In a roll clamp a cylinder rod with an M16 thread in its end pulls with up to 6.9 kN and moves two jaw links at once, over 30 mm. The piece on the rod's end holds one 12 mm pin, 60 long, on each side, 32 mm from the rod's axis and square to it; a link 12.7 mm thick with a 12 mm eye radius swings on each pin and pushes back with up to 10.4 kN. It travels between jaw plates that stand 47 mm apart along the pins. The pins' ends reach past that gap, but run beside the plates' edges, 9 mm clear at the closest. The number needed is 120 a year.

Each link should sit between two supports, so that its pin is held on both sides and doesn't bend like a cantilever. I slot the ends of a flat bar, 38.1 mm high, 13.3 wide for the 12.7 mm link. That leaves 12.4 mm of steel above and below. The pin then presses on it with 10,400 / (2 × 12.4 × 12) = 35 MPa, which is light for C45.

A 26 mm web remains between the slots. It takes the 17.5 mm hole for the M16 screw, and its face just seats the 24 mm head.

The bar is 88 mm long, so 6 mm of metal stays outside each pin. At 38.1 mm it passes between the jaw plates with 4 mm on either side. Along the rod it measures 31.8 mm. Pin holes are reamed to 11.97 mm and grip the pins, while the links turn on them. Zinc plating protects it.

The part in build123d (millimetres):

```python
"""Crosshead. x across the clamp, y up, z along the rod."""

from build123d import *

INCH = 25.4
T13 = 12.7
CLEAR = {3: 3.4, 4: 4.5, 5: 5.5, 6: 6.6, 8: 9, 10: 11, 12: 13.5, 16: 17.5}
LEAD = 0.5
PRESSED = {8: 7.98, 12: 11.97, 16: 15.97}  # undersize reamers, for the hole that keeps a dowel
CROSS_PIN = (300, 32)
CROSSHEAD = (1.25 * INCH, 88, 1.5 * INCH)
CROSS_WEB = 26
LINK_PIN_D = 12
TOGGLE_PLAY = 0.3
DOWN = (Align.CENTER, Align.CENTER, Align.MAX)
CUT = Mode.SUBTRACT
Y = Vector(0, 1, 0)
Z = Vector(0, 0, 1)


def spots(points, way=Z):
    """Places whose z axis looks along way: the mouths of holes and the seats of screws."""
    return [Plane(p, z_dir=way).location for p in points]


def bore(places, d, depth, lead=0):
    """A plain hole; lead chamfers its mouth."""
    with Locations(*places):
        Cylinder(d / 2, depth, align=DOWN, mode=CUT)
        if lead:
            Cone(d / 2, d / 2 + lead, lead, align=DOWN, mode=CUT)


CROSS_SLOT = T13 + 2 * TOGGLE_PLAY

length, wide, high = CROSSHEAD
with BuildPart() as part:
    with BuildSketch():
        Rectangle(wide, high)
        with Locations((-wide / 2, 0), (wide / 2, 0)):
            SlotOverall(wide - CROSS_WEB, CROSS_SLOT, mode=CUT)
    extrude(amount=length / 2, both=True)
    bore([Pos(0, 0, length / 2)], CLEAR[16], length)
    bore(spots([(x * CROSS_PIN[1], high / 2, 0) for x in (-1, 1)], Y), PRESSED[LINK_PIN_D], high, LEAD)

result = part.part
```
